- The emergency stop on top of a robotic mower, found and hit with a palm: up to 200 N. Outdoors.
- Datum: middle of its hinge pin; distances in mm, "behind" toward the tail.
- Hinge pin: 4 across, 88 long, fixed in a panel whose rear wall stands 18 behind. That wall has two slots at ±26 to the sides, 4 wide at the top, which is 6 above the pin and stops the button at rest.
- Sealed roof 29 below. It must stop the pressed button after 7°.
- A magnet, 6 across and 6 high, 38 behind: its foot 5 above the roof at rest, close to it when pressed.
- A return spring round the magnet's axis, 19 outside, wire 1.3, between the roof and a seat 5 below the pin.
- A trim ring surrounds it: 61 behind on the centre line, ±43 at 24 behind, ±28 at 50 behind. It can move 3 inward.
- 100,000 yearly.

A palm's 200 N should go mostly to the roof, not through the hinge. So the magnet sits in a stalk that lands on the roof at 7°, its end slanted to meet it flat. The stalk's ring has about 33 mm² of section: with the palm right above it, 200 / 33 = 6 MPa.

The cap is half an oval, 37 mm deep and 76 wide, which leaves less than 1 mm to the trim ring at its closest. Its front edge is raised so that the hand finds it. Two arms at ±26 pass the panel's slots to the pin, with holes of 4.25 for free turning. Their top edges meet the slots and set the rest position.

Four fins round the stalk carry the spring's end and centre its coils. Ribs tie the arms and the stalk to the 2.2 mm shell. It is injection moulded in orange ASA, coloured through so that scratches don't hide it. Two side pins in the mould form the hinge holes.

CAD program (build123d, mm):

```python
"""Stop button. The half-round stop button. It hinges in the panel; the magnet in its stalk is sensed through the sealed roof.

x points to the mower's nose, y to its left, z up. The middle of the hinge pin lies at (-166, 0, 197)."""

import math
from build123d import *

DRAFT = 1
STOP_MAGNET = (6, 6)
MAGNET_PLAY = 0.2
ROOF_Z = 168
STOP_PIVOT, STOP_PIN, STOP_TRAVEL, STOP_ARM_Y = (-166, 197), (4, 88), 7, 26
STOP_FRONT, STOP_BASE_Z, STOP_CREST, STOP_HEEL_Z = -186, 211, (-191, 219), 214.5
STOP_STALK_X = -204
STOP_STALK_Z = 173
STOP_SPRING = (19, 1.3)
STOP_LOW_Z, STOP_ARM_Z, STOP_SIZE, STOP_WALL = 192, 203, (37, 38), 2.2
UP = (0, 0, 1)
RIGHT = (0, -1, 0)


def lean(height, draft=DRAFT):
    return abs(height) * math.tan(math.radians(draft))


def polar(radius, angle):
    return radius * math.cos(math.radians(angle)), radius * math.sin(math.radians(angle))


def post(at, d, length, way=UP, draft=DRAFT):
    """A round boss or core pin, d across at its start, that narrows by its draft (widens, if that is negative)."""
    plane = Plane(at, z_dir=way)
    return Solid.make_cone(d / 2, d / 2 - lean(length, draft), length, plane) if draft else Solid.make_cylinder(d / 2, length, plane)


def slab(x0, x1, y0, y1, z0, z1):
    return Solid.make_box(abs(x1 - x0), abs(y1 - y0), abs(z1 - z0), Plane((min(x0, x1), min(y0, y1), min(z0, z1))))


def rounded(points, radius):
    """A flat face through corners (x, y), rounded."""
    face = Face(Wire.make_polygon([(x, y, 0) for x, y in points]))
    return face.fillet_2d(radius, face.vertices()) if radius else face


def tapered(face, z0, z1, draft=DRAFT):
    """The face raised from z0 to z1, narrowing by its draft."""
    face = face if face.normal_at().Z * (z1 - z0) > 0 else -face
    return Solid.extrude_taper(face.moved(Pos(0, 0, z0)), (0, 0, z1 - z0), draft) if draft else Solid.extrude(face.moved(Pos(0, 0, z0)), (0, 0, z1 - z0))


def pad(x, y, length, width, z0, z1, radius=0, draft=DRAFT, turn=0):
    """A rib or block, length x width at z0, that narrows toward z1."""
    corners = [(a * length / 2, b * width / 2) for a, b in ((1, 1), (-1, 1), (-1, -1), (1, -1))]
    return tapered(rounded(corners, radius), z0, z1, draft).moved(Pos(x, y) * Rot(0, 0, turn))


def turned(profile, x=0, y=0):
    """A ring or round body from its profile (radius, z)."""
    return Solid.revolve(Face(Wire.make_polygon([(r, 0, z) for r, z in profile])), 360, Axis.Z).moved(Pos(x, y))


def across(*lines, reach=250):
    """A side profile drawn right across the mower. Each line is a list of (x, z): a spline, or straight if it has two points."""
    runs = [[Vector(x, -reach, z) for x, z in line] for line in lines]
    edges = [Edge.make_spline(run) if len(run) > 2 else Edge.make_line(*run) for run in runs]
    edges += [Edge.make_line(a[-1], b[0]) for a, b in zip(runs, runs[1:] + runs[:1]) if (a[-1] - b[0]).length > 1e-6]
    return Solid.extrude(Face(Wire(edges)), (0, 2 * reach, 0))


def half_round(inset, z, front=0):
    """The stop button's outline, set in."""
    oval = Face(Wire([Edge.make_ellipse(STOP_SIZE[0] - inset, STOP_SIZE[1] - inset, Plane((STOP_FRONT, 0, z)))]))
    half = oval.cut(slab(STOP_FRONT - inset - front, 0, -60, 60, z - 1, z + 1)).faces()[0]
    corners = [v for v in half.vertices() if abs(v.Y) > 10]
    return half.fillet_2d(max(4 - inset / 4, 1), corners).outer_wire()


def button_form(depth):
    crest_x, crest_z = STOP_CREST
    base = Solid.make_loft([half_round(depth, STOP_LOW_Z - depth), half_round(depth + 0.4, STOP_BASE_Z - depth)], ruled=True)
    thumb = Solid.make_loft([half_round(2.6 + depth, STOP_BASE_Z - depth - 1), half_round(6.5 + depth, crest_z + 1 - depth, -1.5)], ruled=True)
    slope = across([(crest_x + 5, crest_z + 0.7 - depth), (crest_x - 35, STOP_HEEL_Z - 0.7 - depth)], [(crest_x - 35, 230), (crest_x + 5, 230)])
    raised = thumb.cut(slope)
    if not depth:
        raised = raised.fillet(1.6, raised.faces().sort_by(Axis.Z)[-1].edges())
    return base.fuse(raised)


def button_pin_holes():
    return [post((STOP_PIVOT[0], side * (STOP_ARM_Y - 2), STOP_PIVOT[1]), STOP_PIN[0] + 0.25, 60, (0, side, 0), 0) for side in (1, -1)]


arm_back, arm_front = STOP_FRONT - 1.5, STOP_PIVOT[0] + 5
seat, floor, coil = (STOP_MAGNET[0] + MAGNET_PLAY) / 2, STOP_STALK_Z + STOP_MAGNET[1], STOP_SPRING[0] / 2 - STOP_SPRING[1]
end = STOP_STALK_Z - 1.5
stalk = [(seat, end), (4.5, end), (4.95, 220), (1.9, 220), (2.4, floor), (seat, floor)]
# the stalk's end is slanted, so that it lands flat on the roof
roof = slab(STOP_STALK_X - 20, STOP_STALK_X + 20, -20, 20, ROOF_Z - 10, ROOF_Z).rotate(Axis((STOP_PIVOT[0], 0, STOP_PIVOT[1]), RIGHT), -STOP_TRAVEL)
# four fins carry the spring; below it they centre it, and taper into the stalk
fins = [pad(STOP_STALK_X + a, b, reach - 3.8, thick, start, low, draft=0.55, turn=turn) for turn in range(0, 360, 90)
        for reach, thick, start, low in ((coil + 2.4, 2, 220, STOP_LOW_Z), (coil - 0.6, 1.4, STOP_LOW_Z, floor)) for a, b in [polar((reach + 3.8) / 2, turn)]]
taper = turned([(4.4, floor), (coil + 1, floor), (coil + 1, STOP_LOW_Z - 3), (coil - 0.6, STOP_LOW_Z - 3)], STOP_STALK_X)
fins = [fin.cut(taper) for fin in fins]
# ribs carry the arms through to the back wall, and tie the stalk to them
ribs = [pad(STOP_FRONT - 16, side * STOP_ARM_Y, 32, 2.1, 220, STOP_LOW_Z + 0.5, draft=0.55) for side in (1, -1)]
ribs += [pad(STOP_STALK_X, side * (STOP_ARM_Y + 6) / 2, 1.7, STOP_ARM_Y - 6, 220, STOP_LOW_Z + 4, draft=0.55) for side in (1, -1)]
with BuildPart() as button:
    add(button_form(0))
    add([pad((arm_back + arm_front) / 2, side * STOP_ARM_Y, arm_front - arm_back, 3.4, STOP_LOW_Z, STOP_ARM_Z) for side in (1, -1)])
    add(button_form(STOP_WALL), mode=Mode.SUBTRACT)
    add(turned(stalk, STOP_STALK_X).fuse(*fins) & button_form(STOP_WALL / 2).fuse(post((STOP_STALK_X, 0, end - 1), 24, 24, draft=0)))
    add(ribs[0].fuse(*ribs[1:]) & button_form(STOP_WALL / 2))
    add(button_pin_holes() + [roof], mode=Mode.SUBTRACT)

result = button.part
```
